The tread of a mecanum roller decides how smoothly the robot car runs; we use 108,000 a year.

The wheel has a radius of 40 mm. Nine rollers stand round it, 40° apart, with their axes 33 mm from the axle and at 45° to it. As the wheel turns, the contact should pass from roller to roller with no more than 0.1 mm of drop.

Your part sits on a nylon core: 6.4 mm in diameter, between two collars of 9.2 mm whose inner faces slope: they are 31.4 mm apart at the rim and 30.8 mm at the core. It must not slip on the core or work its way over the collars.

A roller carries up to 7.4 N, on smooth hard floors indoors. Grip matters, and so does a tread without a raised line.

Only a barrel of the right curve makes nine slanted rollers roll like one round wheel. The profile is an arc through three points that touch the floor at 0, 8.5 and 17° of wheel turn. Its radius is 40 - 33 = 7 mm in the middle and 5.4 mm at 15.4 mm to either side.

Between the collars this covers 34 of the 40°. In the gap the wheel sinks by 40 x (1 - cos 3°) = 0.05 mm, half of what is allowed.

TPE grips smooth floors and can be moulded straight over the core. It then fills the space between the collars, and needs no stretching and no glue. Its wall is 3.8 mm in the middle.

The mould parts round the middle, on the running surface. A groove there, 0.3 mm wide and 0.15 deep, keeps the flash below the surface.

CAD program (build123d, mm):

```python
"""Roller tyre."""

import math
from build123d import *

WHEEL_R = 40
ROLLER_ANGLE = 45
ROLLER_R = 33
TYRE_HALF = 15.7
CORE_D = 6.4
ROLLER_COLLAR_D = 9.2
SEAM_W, SEAM_DEPTH = 0.3, 0.15  # round the tyre's middle; it keeps the flash under the tread


def tread(turn):
    """Radius and place along the roller of the point that touches the floor when the wheel has turned so many degrees: the wheel's outline stays round."""
    u, slant = math.radians(turn), math.radians(ROLLER_ANGLE)
    return (math.hypot(math.cos(slant) * math.sin(u), math.cos(u)) * (WHEEL_R - ROLLER_R / math.cos(u)),
            ROLLER_R * math.cos(slant) ** 2 / math.sin(slant) * math.tan(u) + WHEEL_R * math.sin(slant) * math.sin(u))


COLLAR_SEAT = [(CORE_D / 2, TYRE_HALF - 0.3), (ROLLER_COLLAR_D / 2, TYRE_HALF)]

last_turn = 17
with BuildPart() as tyre:
    with BuildSketch(Plane.XZ):
        with BuildLine():
            crown = Line((tread(0)[0] - SEAM_DEPTH, 0), (tread(0)[0], SEAM_W / 2)) @ 1
            ThreePointArc(crown, tread(last_turn / 2), tread(last_turn))
            Polyline(tread(last_turn), (tread(last_turn)[0] - 0.2, TYRE_HALF), *reversed(COLLAR_SEAT), (CORE_D / 2, 0))
            mirror(about=Plane.XZ)
        make_face()
    revolve()

result = tyre.part
```
